Body of an air-driven gripper with two swinging levers: cylinder, frame and mounting in one. Datum: cylinder axis in the rear face, y toward the levers.

- Piston seal for a 16 mm bore, running between y 15.8 and 22.2. Behind it a cover 17.96 x 5.5, held by an 18 mm DIN 472 circlip.
- Rod of 7.96, inserted from the lever end. Its seal, 8 x 11 x 2.3, and a bush share an 11 H7 pocket. The bush reaches 4.5 into it, and its flange, 14 x 2, seats at y 40 and takes 141 N.
- Levers 8 thick on pins 3 x 19.8 at x ±12, y 59.5. Jaws begin at y 69.8.
- Two M5 air ports, +x side only, 0.7 MPa.
- M4 threads: 24 apart on both broad faces, 14 apart on the -x side, and at x, z (13, 7) and (-13, -7) in the rear face. These last two hold a shank flange, which shuts the rear ends of the switch grooves; its pilot, 17.96 x 1.8, enters the 18 mm bore behind the circlip.
- Both narrow sides accept 4 mm drop-in switches, 2.9 wide.
- 400 a year.

The switch grooves decide the process. Each needs a 4.2 mm round channel behind a 3.2 mm throat, which an extrusion die gives along the whole length. The 34 x 22 section in 6063-T6 is sawn to 69 mm, 0.8 mm short of the jaws.

All cylinder diameters are bored from the rear and step down: 18 for the cover, 17 where the rear air enters, 16 for the piston, 11 for seal and bush. The 17 mm relief ramps down to the bore by y 13.9, so the seal never crosses a port edge. Hard anodising gives the bore its running surface. The cylinder's thinnest wall under pressure is 2 mm: 0.7 x 9/2 = 3.2 MPa.

The lever slot is 8.1 high, which also passes the rod. Its cheeks are about 7 mm thick. Each pivot pin stands on a shoulder in the lower cheek, over a 2.5 mm push-out hole, and M3 set screws from the side lock it.

CAD program (CadQuery, mm):

```python
"""Body."""

import math
import cadquery as cq

BODY_L, BODY_W, BODY_H = 69, 34, 22
MID = BODY_H / 2
CORNER_R, END_BREAK = 0.5, 0.3
NOSE_W, NOSE_ANGLE = 19, 30
SLOT_Y, SLOT_H = 49.5, 8.1
GROOVE_MOUTH, GROOVE_LIP, GROOVE_THROAT, GROOVE_LAND = 4.6, 1, 3.2, 1
GROOVE_D = 4.2  # C-slot for 4 mm cylinder switches: drop-in ones, 2.9 wide, go in through the throat with the flange on
GROOVE_X = BODY_W / 2 - GROOVE_LIP - GROOVE_LAND - math.sqrt(GROOVE_D ** 2 - GROOVE_THROAT ** 2) / 2
PIVOT_X, PIVOT_Y, PIN_D = 12, 59.5, 3
PIVOT_HOLE = PIN_D + 0.02  # a slip fit
PIVOT_DEPTH, PUSH_OUT_D = 20.3, 2.5  # the pin stands on a shoulder in the lower cheek, and is pushed out from below
SET_SCREW_Z = 8
MOUNT_X, MOUNT_Y = 12, 30  # M4 pairs in both broad faces
SIDE_MOUNT_Y, SIDE_MOUNT_Z = 25, 7  # M4 pair in the far side
BOLT_X, BOLT_Z = 13, 7  # one diagonal only: the rear port lies in the way of the other
REAR_PORT, FRONT_PORT = (10.5, -6), (38.5, 6)  # y, z of the M5 x 0.8 air ports
PASSAGE_D, PASSAGE_DEPTH = 2, 13.5
HOLE_BREAK = 0.2
MOUNT_TAP = (4, 0.7, 6, 7.2)
BOLT_TAP = (4, 0.7, 9, 11)
PORT_TAP = (5, 0.8, 4.8, 6.2)
SET_SCREW_TAP = (3, 0.5, 5, 7.5)
DRILL_POINT = 118
BORE_D, BORE_DEPTH = 16, 40
SEAT_D, SEAT_DEPTH = 18, 8.8
RELIEF_D, RELIEF_END, RELIEF_RAMP_L = 17, 12.5, 1.4  # the rear passage opens here, where the piston seal passes untouched
LEAD_IN, LEAD_IN_L = 0.3, 0.8  # 20 degree ramp for the seals
CLIP_GROOVE_D, CLIP_GROOVE_Y, CLIP_GROOVE_W = 19, 2.2, 1.1  # DIN 472, 18 x 1
POCKET_D, POCKET_END = 11, 47  # H7 and open to the cylinder: it takes the rod seal, then the rod bush
ROD_WAY_D, ROD_WAY_END = 8.4, 62  # clear of the rod, and carried on into both cheeks of the slot
CHAMFER = 0.3
COVER_Y = CLIP_GROOVE_Y + CLIP_GROOVE_W
SIDES = (1, -1)


def tan(angle):
    return math.tan(math.radians(angle))


def point_length(d):
    """Length of a twist drill's point."""
    return d / 2 / tan(DRILL_POINT / 2)


def turned(outline):
    """A solid of revolution about z from its half section, (radius, z) in order."""
    return cq.Workplane("XZ").polyline(outline).close().revolve(360, (0, 0, 0), (0, 1, 0))


def drilled(d, depth):
    """The room that a twist drill leaves below z = 0."""
    return turned([(0, 0), (0, -depth - point_length(d)), (d / 2, -depth), (d / 2, 0)])


def tapped(d, pitch, thread_depth, drill_depth):
    """The room of a blind tapped hole below z = 0, with its mouth chamfered."""
    core = d - pitch
    return turned([(0, 0), (0, -drill_depth - point_length(core)), (core / 2, -drill_depth), (core / 2, -thread_depth),
                   (d / 2, -thread_depth), (d / 2, -HOLE_BREAK / 2), (d / 2 + HOLE_BREAK / 2, 0)])


def on_face(at, normal):
    return cq.Location(cq.Plane(origin=at, xDir=normal[1:] + normal[:1], normal=normal))


def body_section():
    """The extruded section, with a switch groove in each narrow side."""
    return (
        cq.Sketch()
        .rect(BODY_W, BODY_H)
        .vertices()
        .fillet(CORNER_R)
        .reset()
        .push([(side * BODY_W / 2, 0) for side in SIDES])
        .rect(2 * GROOVE_LIP, GROOVE_MOUTH, mode="s")
        .rect(BODY_W - 2 * GROOVE_X, GROOVE_THROAT, mode="s")
        .reset()
        .push([(side * GROOVE_X, 0) for side in SIDES])
        .circle(GROOVE_D / 2, mode="s")
        .reset()
    )


def nose_y(x):
    return BODY_L - (x - NOSE_W / 2) * tan(NOSE_ANGLE)


PIVOTS = [(side * PIVOT_X, PIVOT_Y) for side in SIDES]
MOUNT_HOLES = {face: [(side * MOUNT_X, MOUNT_Y, face * MID) for side in SIDES] for face in SIDES}
SIDE_MOUNT_HOLES = [(-BODY_W / 2, SIDE_MOUNT_Y, level * SIDE_MOUNT_Z) for level in SIDES]
SET_SCREW_HOLES = {side: [(side * BODY_W / 2, PIVOT_Y, level * SET_SCREW_Z) for level in SIDES] for side in SIDES}
BOLT_HOLES = [(side * BOLT_X, 0, side * BOLT_Z) for side in SIDES]
PORTS = [(BODY_W / 2, y, z) for y, z in (REAR_PORT, FRONT_PORT)]

seat, relief, bore, pocket, way = SEAT_D / 2, RELIEF_D / 2, BORE_D / 2, POCKET_D / 2, ROD_WAY_D / 2
cylinder = turned([
    (0, 0), (seat + LEAD_IN, 0), (seat, LEAD_IN_L),
    (seat, CLIP_GROOVE_Y), (CLIP_GROOVE_D / 2, CLIP_GROOVE_Y), (CLIP_GROOVE_D / 2, COVER_Y), (seat + LEAD_IN, COVER_Y), (seat, COVER_Y + LEAD_IN_L),
    (seat, SEAT_DEPTH), (relief, SEAT_DEPTH), (relief, RELIEF_END), (bore, RELIEF_END + RELIEF_RAMP_L), (bore, BORE_DEPTH),
    (pocket + LEAD_IN, BORE_DEPTH), (pocket, BORE_DEPTH + LEAD_IN_L), (pocket, POCKET_END), (way, POCKET_END), (way, ROD_WAY_END), (0, ROD_WAY_END + point_length(ROD_WAY_D))])
pin, push_out, shoulder = PIVOT_HOLE / 2, PUSH_OUT_D / 2, MID - PIVOT_DEPTH
pivot_hole = turned([(0, -MID), (push_out + HOLE_BREAK, -MID), (push_out, HOLE_BREAK - MID), (push_out, shoulder), (pin, shoulder), (pin, MID - CHAMFER), (pin + CHAMFER, MID), (0, MID)])
# rear face and nose, with their edges broken
ends = (
    cq.Workplane("XY")
    .polyline([(side * x, y) for side in SIDES for x, y in ((BODY_W, 0), (BODY_W, nose_y(BODY_W)), (NOSE_W / 2, BODY_L))[::side]])
    .close()
    .extrude(MID, both=True)
    .faces("|Z")
    .edges()
    .chamfer(END_BREAK)
)
section, mount, set_screw, bolt = body_section(), tapped(*MOUNT_TAP), tapped(*SET_SCREW_TAP), tapped(*BOLT_TAP)
port, passage = tapped(*PORT_TAP), drilled(PASSAGE_D, PASSAGE_DEPTH)

body = cq.Workplane("XZ").placeSketch(section).extrude(-BODY_L).intersect(ends)
# lever slot
body = body.cut(
    cq.Workplane("XY", origin=(0, SLOT_Y, 0)).box(2 * BODY_W, BODY_L, SLOT_H, centered=(True, False, True))
)
# its edges are broken, as a lead-in for the levers
body = body.cut(
    cq.Workplane("XZ", origin=(0, SLOT_Y, 0))
    .rarray(BODY_W, SLOT_H, 2, 2)
    .polygon(4, 2 * CHAMFER)
    .extrude(SLOT_Y - BODY_L)
)
body = body.cut(cylinder.rotate((0, 0, 0), (1, 0, 0), -90))
for x, y in PIVOTS:
    body = body.cut(pivot_hole.translate((x, y, 0)))

holes = [(mount, at, (0, 0, face)) for face in SIDES for at in MOUNT_HOLES[face]]
holes += [(mount, at, (-1, 0, 0)) for at in SIDE_MOUNT_HOLES]
holes += [(set_screw, at, (side, 0, 0)) for side in SIDES for at in SET_SCREW_HOLES[side]]
holes += [(bolt, at, (0, -1, 0)) for at in BOLT_HOLES]
holes += [(tool, at, (1, 0, 0)) for at in PORTS for tool in (port, passage)]
for tool, at, normal in holes:
    body = body.cut(cq.Workplane(obj=tool.val().moved(on_face(at, normal))))

result = body
```
